- A technician draws the first battery out of a tightly packed row with two fingers. The battery is smooth, and this part gives the grip.
- The battery is 65 wide and 94 deep from its outer face, and weighs 2.3 kg. Pull: twice its weight, 2 × 2.3 × 9.81 = 45 N.
- Its neighbours press on both 65-apart sides. Anything added there squeezes the row's two foam end pads, which the thickest batteries already press from 10 to 4.
- Room in front of the outer face: up to 15.75 out, and from the floor to 25 above it. A steel bar closes it above and in front until it is unscrewed.
- Bare terminals at up to 298 V DC lie higher on the same face.
- 0 to 40 C; it waits three to five years before use.
- Six batteries a cabinet: 12,000 a year.

Whatever lies beside the battery squeezes the end pads further, so the grip has to be film; 0.5 mm a side takes them from 4 to 3.5. I use 0.5 mm flame-retardant polycarbonate: it insulates, which matters this close to bare terminals, and it keeps a folded shape. It is die-cut as a flat strip, with adhesive on its legs, and folded hot.

The strap is a U that fits over the 65 mm width. Its loop stands 15 out from the battery's face, film included, and so clears the bar by 0.75. Inside, 14.5 is left for the fingers. At 20 wide it fits the 25 mm under the bar.

Each leg is glued along 80 of the battery's 94 mm depth. The fingers draw the loop out toward a V, whose sides slant at about 45° at worst, so each leg bears up to 45 / (2 × sin 45°) = 32 N. The glue then sees 32 / (80 × 20) = 0.02 MPa and the film 32 / (20 × 0.5) = 3.2 MPa. Both are low, which allows for years of ageing. The loop's bends have a 3 mm inside radius, and the legs' ends are rounded.

The model, in CadQuery:

```python
"""Pull strap. Self-adhesive film on both sides of a block, whose face lies at z = 0; two fingers hook into its bight."""

import cadquery as cq

CORNER = 3  # inside radius of the loop's bends, and radius of the corners at the legs' ends
BLOCK_W = 65
LINER = 0.5
STRAP_W = 20
STRAP_LAP = 80
STRAP_BIGHT = 14.5

inside = (
    cq.Workplane("XY", origin=(0, 0, -STRAP_LAP))
    .box(BLOCK_W, STRAP_W, STRAP_LAP + STRAP_BIGHT, centered=(True, True, False))
    .edges("|Y and >Z")
    .fillet(CORNER)
)
strap = (
    cq.Workplane("XY", origin=(0, 0, -STRAP_LAP))
    .box(BLOCK_W + 2 * LINER, STRAP_W, STRAP_LAP + STRAP_BIGHT + LINER, centered=(True, True, False))
    .edges("|Y and >Z")
    .fillet(CORNER + LINER)
    .cut(inside)
    .edges("|X and <Z")
    .fillet(CORNER)
)

result = strap
```
